Please design the base of a bench-top motion platform. It ties three leg feet together and bolts to the bench.

Take the centre of the top face as datum. The feet are 62 mm square, centred 72 mm out at 90, 210 and 330 degrees, with their sides radial and tangential. Each takes four M5 screws on a 48 mm square, reaching 8 mm below the datum face. Each also has two 4 mm dowels, 37 mm apart along the tangent, which stand 5 mm proud. Their spacing may vary by 0.5 mm either way.

M8 bench bolts come up from below at 90 mm radius, at the same three angles, so each lies beneath a foot. A cable bundle up to 20 mm thick leaves through the centre.

A foot can press down with 480 N, or bring 133 N sideways with a 53 N m tipping moment about its radial line. Stay within a 280 mm circle. We need 120 a year, for dry indoor use.

The plate has to hold three feet in fixed positions and take their tipping moments into the bench. I make it from 6061-T6: a laser-cut blank, faced and turned on both sides to 250 × 10 mm, then drilled, tapped and reamed in one set-up. The feet reach about 107 mm from the centre, so a rim of some 18 mm remains.

Under 53 N m a foot tips about its edge, 55 mm from the far pair of screws. Each sees 53/(2 × 0.055) = 480 N, which 8 mm of M5 thread in aluminium carries easily.

At each foot one dowel gets a reamed 4 mm hole. The other gets a slot 5 × 4.02 mm that points at the first, so the spacing may scatter while the foot still can't turn. Both are 6 mm deep.

The M8 threads run right through. Bolts must end within the 10 mm, or they would lift the foot. A 23 mm centre hole, chamfered on both faces, passes the cables. The rims have 1 mm chamfers.

CAD program (CadQuery, mm):

```python
"""Base plate. The origin is the centre of its underside; the brief's datum, the centre of the top face, is at z = PLATE_T."""

import math
import cadquery as cq

LEAD_IN = 0.5  # chamfer on the centre hole and on the dowels' holes and slots
DOWEL_D = 4
DOWEL_HOLE = 6
DOWEL_SLOT_L, DOWEL_SLOT_W = 5, 4.02  # at each foot, the second dowel of the pair stands in a slot that points at the first
PLATE_D, PLATE_T, PLATE_EDGE = 250, 10, 1
CENTRE_HOLE = 23
LEG_RADIUS = 72
LEG_ANGLES = (210, 330, 90)
ANCHOR_THREAD, ANCHOR_CIRCLE = 8, 180  # one under each foot, for bolts that come up through the bench
FOOT_HOLES = 48
FOOT_SPAN = 42  # over the two ears that stand on each foot; FOOT_GAP is the space between them
FOOT_GAP = 32
FOOT_DOWELS = (FOOT_SPAN + FOOT_GAP) / 2  # one under the middle of each ear


def grid(x, y=None):
    """The corners of a rectangle about the origin."""
    return [(i * x / 2, j * (y or x) / 2) for i, j in ((1, 1), (-1, 1), (-1, -1), (1, -1))]


def polar(radius, angle):
    return (radius * math.cos(math.radians(angle)), radius * math.sin(math.radians(angle)))


def on_legs(points):
    """Points of a leg's frame, on all three legs."""
    return [polar(math.hypot(LEG_RADIUS + x, y), a + math.degrees(math.atan2(y, LEG_RADIUS + x))) for a in LEG_ANGLES for x, y in points]


def dowel_seats(span):
    """A reamed hole and a slot for two dowels along y, below the top face of a leg at angle 0."""
    top = cq.Workplane("XY", origin=(LEG_RADIUS, 0, PLATE_T))
    slot = top.pushPoints([(0, -span / 2)]).slot2D(DOWEL_SLOT_L, DOWEL_SLOT_W, 90).extrude(-DOWEL_HOLE)
    hole = top.pushPoints([(0, span / 2)]).circle(DOWEL_D / 2).extrude(-DOWEL_HOLE)
    return slot.union(hole)


ANCHORS = [polar(ANCHOR_CIRCLE / 2, angle) for angle in LEG_ANGLES]

plate = (
    cq.Workplane("XY")
    .circle(PLATE_D / 2)
    .extrude(PLATE_T)
    .edges("%CIRCLE")
    .chamfer(PLATE_EDGE)
    .faces(">Z")
    .workplane(origin=(0, 0, PLATE_T))
    .hole(CENTRE_HOLE)
)

seats = dowel_seats(FOOT_DOWELS)
for angle in LEG_ANGLES:
    plate = plate.cut(seats.rotate((0, 0, 0), (0, 0, 1), angle))

# lead-ins: every edge of the two flat faces but the rim
inside_rim = cq.selectors.BoxSelector((-110, -110, -1), (110, 110, PLATE_T + 1), boundingbox=True)
plate = plate.faces("<Z or >Z").edges(inside_rim).chamfer(LEAD_IN)

result = (
    plate.faces(">Z")
    .workplane(origin=(0, 0, PLATE_T))
    .pushPoints(on_legs(grid(FOOT_HOLES)))
    .hole(5)
    .pushPoints(ANCHORS)
    .hole(ANCHOR_THREAD)
)
```
